Between the left and middle bays of a sideboard stands this upright, 670 mm high between top and bottom boards; it reaches from the cabinet's front, with a 0.5 mm decor strip on that edge, to a back panel 313 mm behind it. Measured from the front, 6 mm dowels enter both ends 19 mm at 40 and 274 mm; at 72 and 242 mm, bolts from the top board run to 15 mm cams, 11.5 mm thick, centred 34 mm below the upper end, and 4 mm screws enter the lower end 25 mm. Shelves on both sides hang on 5 mm pegs, 7 mm long, at 28 and 284 mm and 10.5 mm below mid height, and the back's 4 mm screws enter the rear edge 22 mm at mid height and 260 mm above and below. It carries 165 N down, and 20,000 are needed yearly.

Strength is no issue at 165 N; the fittings set the thickness. In 15 mm decor-faced MDF, a cam bore 12 mm deep leaves 3 mm of board. The 8 mm bolt hole on the middle of the edge keeps 3.5 mm on each side.

Both shelves hang at the same height, so the four pegs share two 5 mm holes drilled right through. Two 7 mm pegs meet in 15 mm with 1 mm to spare, and one drilling serves both bays.

The panel is sawn 670 × 312.5 mm, and the strip brings it to 313 mm. The cam bores and peg holes are made from one face on the router. A jig guides the holes in the ends and the rear edge, because they must stay on the middle of a thin board. The screw pilots are 2.8 mm, 27 mm deep below and 24 mm deep at the rear.

The model, in OpenSCAD:

```openscad
// Left divider.

$fn = 96;

DEPTH = 340;
HEIGHT = 800;
LEG_H = 100;
T = 15;
STANDOFF = 3; // shut door to carcass
CASE_D = DEPTH - T - STANDOFF;
CASE_H = HEIGHT - LEG_H;
UPRIGHT_H = CASE_H - 2 * T;
BORE_DEPTH = 12; // leaves 3 mm of board
BACK_T = 3;
BACK_RECESS = 6;
BACK_Y = CASE_D - BACK_RECESS - BACK_T; // its front face
BACK_SCREW_Z = [-260, 0, 260]; // from mid height
// a dowel 32 from each cam or screw
DOWEL_Y = [40, 274];
JOINT_Y = [72, 242];
DOWEL_D = 6;
DOWEL_EDGE_DEPTH = 20;
CAM_D = 15;
CAM_EDGE = 34;
BOLT_BORE = 8;
PILOT_D = 2.8;
BOTTOM_PILOT_DEPTH = 27;
BACK_PILOT_DEPTH = 24;
SHELF_PLAY = 1;
SHELF_D = BACK_Y - SHELF_PLAY;
PEG_D = 5;
LEDGE_UP = 3;
PEG_INSET = 28; // a load 25 from the edge still falls between the ledges
PEG_Y = [PEG_INSET, SHELF_D - PEG_INSET];
PEG_DROP = T / 2 + LEDGE_UP;
BAND_T = 0.5;
DIVIDER_CUT = [UPRIGHT_H, BACK_Y - BAND_T];
EPS = 0.01;

// A panel as it leaves the saw, set back by the band on its front or hinge edge.
module sawn(cut) {
    // bored face on z = 0, front or hinge edge on y = 0
    translate([-cut[0] / 2, BAND_T, -T])
        cube([cut[0], cut[1], T]);
}

// A hole down from z = 0.
module bore(d, deep) {
    translate([0, 0, -deep])
        cylinder(d = d, h = deep + EPS);
}

module cam_bores(up) {
    for (y = JOINT_Y)
        translate([up * (UPRIGHT_H / 2 - CAM_EDGE), y, 0])
            bore(CAM_D, BORE_DEPTH);
}

module peg_holes(up, peg_depth) {
    for (y = PEG_Y)
        translate([-up * PEG_DROP, y, 0])
            bore(PEG_D, peg_depth);
}

// End, places, diameter and depth of the holes in an upright's ends.
function end_holes(up) = [
    [up, DOWEL_Y, DOWEL_D, DOWEL_EDGE_DEPTH],
    [-up, DOWEL_Y, DOWEL_D, DOWEL_EDGE_DEPTH],
    [up, JOINT_Y, BOLT_BORE, CAM_EDGE],
    [-up, JOINT_Y, PILOT_D, BOTTOM_PILOT_DEPTH]
];

// What sides and dividers share; up * x points to the top.
module upright(cut, up, peg_depth) {
    difference() {
        sawn(cut);
        cam_bores(up);
        peg_holes(up, peg_depth);
        for (hole = end_holes(up), y = hole[1])
            translate([hole[0] * UPRIGHT_H / 2, y, -T / 2])
                rotate([0, hole[0] * 90, 0])
                    bore(hole[2], hole[3]);
    }
}

module back_pilots() {
    for (x = BACK_SCREW_Z)
        translate([x, BACK_Y, -T / 2])
            rotate([-90, 0, 0])
                bore(PILOT_D, BACK_PILOT_DEPTH);
}

module divider() {
    difference() {
        upright(DIVIDER_CUT, -1, T + EPS);
        back_pilots();
    }
}

divider();
```
